Design the wall that holds apart the two steel plates of a linear motor's magnet track.

- Each plate is 500 mm long and 6 mm thick, and carries a row of magnets 5 mm thick. The rows face each other.
- Between them runs a coil block 10.5 mm thick. It needs 0.5 to 1 mm of clearance on each side.
- The magnets pull the plates together with about 3 kN, acting 49.5 mm from the wall's centre line. The plates are held at this one side only.
- Room across, from the centre line: the coil block passes at 7.5 mm on one side, and a pocket wall stands at 7 mm on the other.
- The whole track is screwed from above into a base with M5 screws.
- Cleanroom air, no paint. 80 a year.

The gap sets the height: 10.5 mm of coil, 0.75 mm clearance a side and two 5 mm magnets make 22 mm. Flat bar is sawn to 500 mm, drilled, and ground from 22.2 mm to that height, so one grinding operation fixes the clearance. S235 is stiff and cheap, and nickel plating keeps it from rusting.

A width of 12.7 mm leaves 1.15 mm to the coil block and 0.65 mm to the pocket wall. It is also the base on which the plates try to tip. The pull acts 43.15 mm inside the wall's edge, and the screws 6.35 mm from it: 3,000 x 43.15 / 6.35 = 20.4 kN. Nine M5 screws a plate take 2.3 kN each, about 160 MPa.

The nine threads are cut from both faces, 8 mm deep, on drillings that meet in the middle. Ten through holes of 5.5 mm, 27 mm from the nearest thread, pass the mounting screws.

The part in FreeCAD (millimetres):

```python
"""Spine."""

import FreeCAD as App
import Part
from FreeCAD import Vector

TRACK_L = 500
SPINE_W = 12.7
SPINE_H = 22
TRACK_SCREW_Y, SPINE_SCREW_Y = range(-243, 244, 54), range(-216, 217, 54)
PITCH = {3: 0.5, 4: 0.7, 5: 0.8, 6: 1}
CLEAR = {3: 3.4, 4: 4.5, 5: 5.5, 6: 6.6}
UP = Vector(0, 0, 1)
DOWN = Vector(0, 0, -1)


def tapped(at, along, m, thread):
    """A tap drill right through the spine, with the thread's bore at its mouth."""
    drill = Part.makeCylinder((m - PITCH[m]) / 2, SPINE_H, at, along)
    tap = Part.makeCylinder(m / 2, thread, at, along)
    return drill.fuse(tap)


spine = Part.makeBox(SPINE_W, TRACK_L, SPINE_H, Vector(-SPINE_W / 2, -TRACK_L / 2, 0))

# track screws
for y in TRACK_SCREW_Y:
    spine = spine.cut(Part.makeCylinder(CLEAR[5] / 2, SPINE_H, Vector(0, y, 0)))

# spine screws
for y in SPINE_SCREW_Y:
    for z, way in ((SPINE_H, DOWN), (0, UP)):
        spine = spine.cut(tapped(Vector(0, y, z), way, 5, 8))

result = spine.removeSplitter()
Part.show(result)
```
